The cast frame of a bench hardness tester has a service window in its flat back, 118 mm wide and 406 mm high with 8 mm corners, through which a fitter fills a damper and sets the works; it needs a closure that keeps workshop dust out and comes off with a screwdriver. Measured from the window's centre, the frame has M4 tapped holes 50 mm to each side, 212 mm up and 212 mm down, and its flat is 134 mm wide at the top, ending 19 mm above the window and 49 mm below it. The closure carries no load but is handled with bare hands, and 1,000 are needed a year.

With no load and a flat seat, a plain sheet is enough. It is 1.2 mm DC01 steel, laser-cut and painted, and weighs 0.54 kg.

The frame's flat sets the outline. At 130 mm wide it laps the window by 6 mm on each side and stays inside the 134 mm available. At 442 mm high it laps 18 mm at top and bottom, because the screws lie 9 mm beyond the opening and need metal round them. That stops 1 mm short of where the flat ends.

The four holes are 4.5 mm, which leaves 0.25 mm all round an M4 screw for the cast frame's tolerances. The fitter holds the sheet by its rim, so the rim has a 0.3 mm chamfer on both faces.

The part in CadQuery (millimetres):

```python
"""Rear cover. It comes off for service, so its rim is broken on both faces"""

import cadquery as cq

CLEAR = {2.5: 2.9, 3: 3.4, 4: 4.5, 5: 5.5, 6: 6.6, 8: 9, 10: 11}  # ISO 273, medium
THIN_BREAK = 0.3  # chamfer on sheet and thin lips
WINDOW_Z = (50, 456)
WINDOW_R = 8
REAR_W, REAR_T, REAR_LAP, REAR_SCREW_X = 130, 1.2, 18, 50
SIDES = (1, -1)
WINDOW_H = WINDOW_Z[1] - WINDOW_Z[0]
REAR_HOLES = [(s * REAR_SCREW_X, k * (WINDOW_H + REAR_LAP) / 2) for s in SIDES for k in SIDES]

result = (
    cq.Workplane("XY")
    .box(REAR_W, WINDOW_H + 2 * REAR_LAP, REAR_T, centered=(True, True, False))
    .edges("|Z")
    .fillet(WINDOW_R)
    .faces("|Z")
    .edges()
    .chamfer(THIN_BREAK)
    .faces(">Z")
    .workplane(origin=(0, 0, 0))
    .pushPoints(REAR_HOLES)
    .hole(CLEAR[4])
)
```
